- Two of these carry a 200 kg battery pack in the bay of a small planing boat; 50 a year.
- Each lies fore and aft between two bulkheads whose faces are 1,301 mm apart. Datum: the forward face.
- It rests on two 4 mm frames, at 433 and 868 mm from the datum.
- The pack's foot flange is 8 mm thick and lies on the bearer over 1,040 mm. It has 9 mm holes at 127, 447, 767 and 1,087 mm, on the bearer's centreline.
- The pack must come out from above; nobody can reach under the bearer.
- Worst load: a 3 g landing, 2.9 kN on each bearer.
- Damp, salty air.

Since nobody can reach underneath, the bearer itself must hold the threads. That settles the thickness: 12 mm gives an M8 screw one and a half diameters of thread in aluminium.

The rest follows from the span. 2.9 kN over 1,040 mm is 2.8 N/mm, and between supports 435 apart that bends the bar with 2.8 x 435² / 8 = 66 Nm. At 60 wide, less an 8 mm hole, the section modulus is 52 x 12² / 6 = 1,248 mm³, so the stress is 53 MPa. The bar is welded to frames and bulkheads, and beside a weld 5052-H32 bears roughly 90.

It is a plain laser-cut strip, 1,298 long, which leaves 1.5 at each bulkhead. The strip and the welded hull can each be out by a millimetre, which still leaves 1 of the 3 in all; with only 0.1 at each end it might not go in. It is set midway, and the end welds fill the gaps. The four M8 holes are drilled and tapped in a jig, so that both bearers match the pack. The pack's 9 mm holes allow only 0.5 each way, so a template with all eight holes must hold the two bearers while they are welded in.

The model, in CadQuery:

```python
"""Battery bearer. X runs aft from the boat's bow, and the brief's datum is at X = 1613. Z = 0 is the underside."""

import cadquery as cq


def steps(first, last, count):
    return [first + (last - first) * k / count for k in range(count + 1)]


STEP = (4225, 125)
TRANSOM_X = STEP[0]
FRAME_T = 4
PAD_T = 12
FRAME_PITCH = 435
STATIONS = [TRANSOM_X - 4 - FRAME_PITCH * k for k in range(6, 0, -1)]
BULKHEADS = (960, STATIONS[0], STATIONS[3])
BATTERY_X = 2220
BATTERY_SCREWS = steps(-480, 480, 3)
END_GAP = 1.5  # at each bulkhead, for the scatter of strip and hull; the end weld fills it

length = BULKHEADS[2] - BULKHEADS[1] - FRAME_T - 2 * END_GAP

bar = (
    cq.Workplane("XY", origin=(BULKHEADS[1] + FRAME_T / 2 + END_GAP, 0, 0))
    .box(length, 60, PAD_T, centered=(False, True, False))
    .faces(">Z")
    .workplane(origin=(BATTERY_X, 0, PAD_T))
    .pushPoints([(x, 0) for x in BATTERY_SCREWS])
    .hole(8)
)

result = bar
```
